The part joins two air cylinders in a press head: a horizontal one that carries it 45 mm forward at 150 mm/s, and a vertical slide on its front. Heights are above the bench's surface, widths from the head's centre.

Behind it is the horizontal cylinder's end plate, 81 mm wide, from 75 to 105 mm high. It has M5 threads at ±16, heights 82 and 98, and 3 mm locating holes at ±27, height 100. That cylinder's body reaches up to 108 mm.

The slide stands 12 mm ahead of the end plate. It is 54 mm wide, from 94 to 191 mm high, with M4 threads at 0, heights 119 and 146, and 3 mm locating holes at ±23.5, height 139. Its two rods carry a foot, 52 mm wide, that runs 1 mm ahead of this part and rests from 77 to 89 mm high. The work pushes the slide's tool up with 212 N, 36 mm ahead of the end plate. Eight a year.

The slide's body covers the upper two M5 screws, and its foot and rods the lower two, so the order of fitting shapes this plate. The M5 heads are sunk in its front face and go in first. The slide's M4 screws then enter from the back, high enough for a key to pass over the cylinder's body.

It is a 76 × 80 × 12 mm plate of 6061-T6, milled in the vise, from 75 to 155 mm high. At 12 mm it leaves 6.6 mm under the M5 heads and 7.6 mm under the M4 heads.

The press force tilts it with 212 × 36 = 7.6 N m. With the end plate's top edge as pivot, each lower M5 screw holds about 152 N. Bending on the 56 mm of width beside two M5 counterbores is 7,630 × 6 / (56 × 12²) = 6 MPa.

Two 3 mm pins pressed into each face set the slide square, so the screws only clamp.

CAD program (OpenSCAD, mm):

```openscad
// Adapter.

$fn = 96;
eps = 0.01;

// [screw size, diameter]
CLEAR = [[3, 3.4], [4, 4.5], [5, 5.5], [6, 6.6], [8, 9]];
CBORE = [[3, 6.5], [4, 8], [5, 10], [6, 11]];
// [screw size, depth]
CBORE_DEEP = [[4, 4.4], [5, 5.4], [6, 6.4]];
LEAD_IN = 0.4;
REAM_PAST = 1;
DOWEL_TIGHT = 0.02;
SIDES = [-1, 1];
PLATE_T = 12;
RISER_H = 76;
SADDLE_T = 8;
SADDLE_Z = RISER_H - PLATE_T;  // above the working surface, as are all heights of the head
ADVANCE_THICK = 36;
ADVANCE_GUIDE_Y = 27;
ADVANCE_Z = SADDLE_Z + SADDLE_T + ADVANCE_THICK / 2;
ADVANCE_TOOL_HOLES = [for (t = SIDES, s = SIDES) [t * 8, s * 16]];
TWIN_TOP = 191;
TWIN_MOUNTS = [45, 72];
ADAPTER_T = 12;
ADAPTER_W = 76;
ADAPTER_LOW = 75;
ADAPTER_TOP = 155;
ADAPTER_BEVEL = 4;
ADAPTER_SCREWS = [for (h = ADVANCE_TOOL_HOLES) [h[1], ADVANCE_Z + h[0]]];
ADAPTER_SLIDE_SCREWS = [for (z = TWIN_MOUNTS) [0, TWIN_TOP - z]];
PIN_D = 3;
PIN_IN = 4;
ADAPTER_PINS = [for (s = SIDES) [s * ADVANCE_GUIDE_Y, ADVANCE_Z + 10]];
ADAPTER_SLIDE_PINS = [for (s = SIDES) [s * 23.5, 139]];

module face_up(points, z) {
    for (p = points)
        translate([p[0], p[1], z])
            children();
}

module face_down(points, z = 0) {
    for (p = points)
        translate([p[0], p[1], z])
            rotate([180, 0, 0])
                children();
}

// An H7 hole with a lead-in; a blind one is drilled on past the reamer's end.
module reamed(d, depth) {
    translate([0, 0, -depth - REAM_PAST])
        cylinder(d = d, h = depth + REAM_PAST + eps);
    translate([0, 0, -LEAD_IN])
        cylinder(r1 = d / 2, r2 = d / 2 + LEAD_IN + eps, h = LEAD_IN + eps);
}

module counterbored(m) {
    deep = lookup(m, CBORE_DEEP);
    translate([0, 0, -ADAPTER_T - eps])
        cylinder(d = lookup(m, CLEAR), h = ADAPTER_T + 2 * eps);
    translate([0, 0, -deep])
        cylinder(d = lookup(m, CBORE), h = deep + eps);
}

module adapter_outline() {
    half = ADAPTER_W / 2;
    c = ADAPTER_BEVEL;
    polygon([
        [-half, ADAPTER_LOW], [half, ADAPTER_LOW], [half, ADAPTER_TOP - c],
        [half - c, ADAPTER_TOP], [c - half, ADAPTER_TOP], [-half, ADAPTER_TOP - c]
    ]);
}

// Lies on the face that meets the advance cylinder; y is the height above the working surface.
module adapter() {
    difference() {
        linear_extrude(ADAPTER_T) adapter_outline();
        face_up(ADAPTER_SCREWS, ADAPTER_T) counterbored(5);
        face_down(ADAPTER_SLIDE_SCREWS) counterbored(4);
        face_down(ADAPTER_PINS) reamed(PIN_D - DOWEL_TIGHT, PIN_IN);
        face_up(ADAPTER_SLIDE_PINS, ADAPTER_T) reamed(PIN_D - DOWEL_TIGHT, PIN_IN);
    }
}

adapter();
```
